- Keeps water and clippings out of the gap between a mower's housing and its cutter motor cup, which moves down by 40 mm.
- Datum: the cup's axis and underside, at the top of travel.
- The cup is 56 mm across. A shield screwed under it leaves a 1.2 mm gap to clamp the seal, outside a 40 mm spigot.
- The housing's fixed guide ends 26 mm above the datum, about 64 mm across outside. A wire snap ring, 66.2 mm bore and 3.2 mm wire, is available to hold the seal there.
- The well round it has 53 mm radius at its mouth, 52.5 mm at its roof, and its roof is at 39 mm.
- It must not hold the cutter up: the moving parts weigh 8 N.
- Rain, wet clippings, silicone grease nearby. Yearly number: 20,000.

Folded, it has little height; opened, it must not carry the cutter. Both point to flat, wide folds. EPDM resists weather and silicone grease, and stays soft enough to be stripped off its mandrel after curing.

The wall is 1 mm and the folds repeat every 3 mm, so seven bends take only 21 mm of height. Their flats are about 16 mm wide. Over 40 mm of travel each of the eight flats tilts by roughly 18 degrees, so the rubber bends and hardly stretches. I estimate 2 N to open it, a quarter of the weight; that is to be tested.

The outer bends reach 51 mm radius, just inside the well. The foot is 1.5 mm thick and gets squeezed to 1.2. The cuff has a bore of 62.8 mm, so it grips the guide even without the ring. The ring is slipped over the cuff before both go on the guide, because afterwards the folds and the well's roof are in its way.

The model, in CadQuery:

```python
"""Bellows. Flat folds with round bends, so that it opens easily. Its foot is clamped between cup and shield; a wire ring holds its cuff on the guide. The datum, the cup's underside at the top of travel, lies at z = 83."""

import math

import cadquery as cq

WELL_Z = 122
GUIDE_FOOT = 109
CUP_Z = 83
CUP_R = 28
FOLDS, FOLD_RS, FOLD_PITCH, FOLD_WALL = 7, (49, 33), 3, 1  # the centres of the outer and the inner bends
CUFF_R, CUFF_WALL, CUFF_FOOT, CUFF_TOP = CUP_R + 3.4, 1.9, GUIDE_FOOT - 2, WELL_Z - 2
FOOT_BORE, FOOT_T = 20.5, 1.5


def fold_bends(inward):
    """The bends from the foot to the cuff, so far inward of the middle of their wall, each as start, middle and end."""
    bend = FOLD_PITCH / 2
    bends = []
    z = CUP_Z + inward
    for k in range(FOLDS):
        way = 1 if k % 2 == 0 else -1
        x, r = FOLD_RS[k % 2], bend - way * inward
        bends.append(((x, z), (x + way * r, z + r), (x, z + 2 * r)))
        z += 2 * r
    x, r = CUFF_R + CUFF_WALL / 2 + bend, bend + inward
    s = r * math.sqrt(0.5)
    bends.append(((x, z), (x - s, z + r - s), (x - r, z + r)))
    return bends


foot = [(CUP_R + 1, CUP_Z), (FOOT_BORE, CUP_Z), (FOOT_BORE, CUP_Z - FOOT_T), (CUP_R + 1, CUP_Z - FOOT_T)]
cuff = [(CUFF_R, CUFF_FOOT), (CUFF_R, CUFF_TOP), (CUFF_R + CUFF_WALL, CUFF_TOP), (CUFF_R + CUFF_WALL, CUFF_FOOT)]
inner, outer = fold_bends(FOLD_WALL / 2), fold_bends(-FOLD_WALL / 2)

# the half section: up the inner line, round the cuff, down the outer line and round the foot
section = cq.Workplane("XZ").moveTo(CUP_R + 2.5, CUP_Z + FOLD_WALL / 2)
for start, middle, end in inner:
    section = section.lineTo(*start).threePointArc(middle, end)
for point in cuff:
    section = section.lineTo(*point)
for start, middle, end in reversed(outer):
    section = section.lineTo(*end).threePointArc(middle, start)
section = section.lineTo(CUP_R + 2.5, CUP_Z - FOLD_WALL / 2)
for point in reversed(foot):
    section = section.lineTo(*point)

bellows = section.close().revolve(360, (0, 0, 0), (0, 1, 0))

result = bellows
```
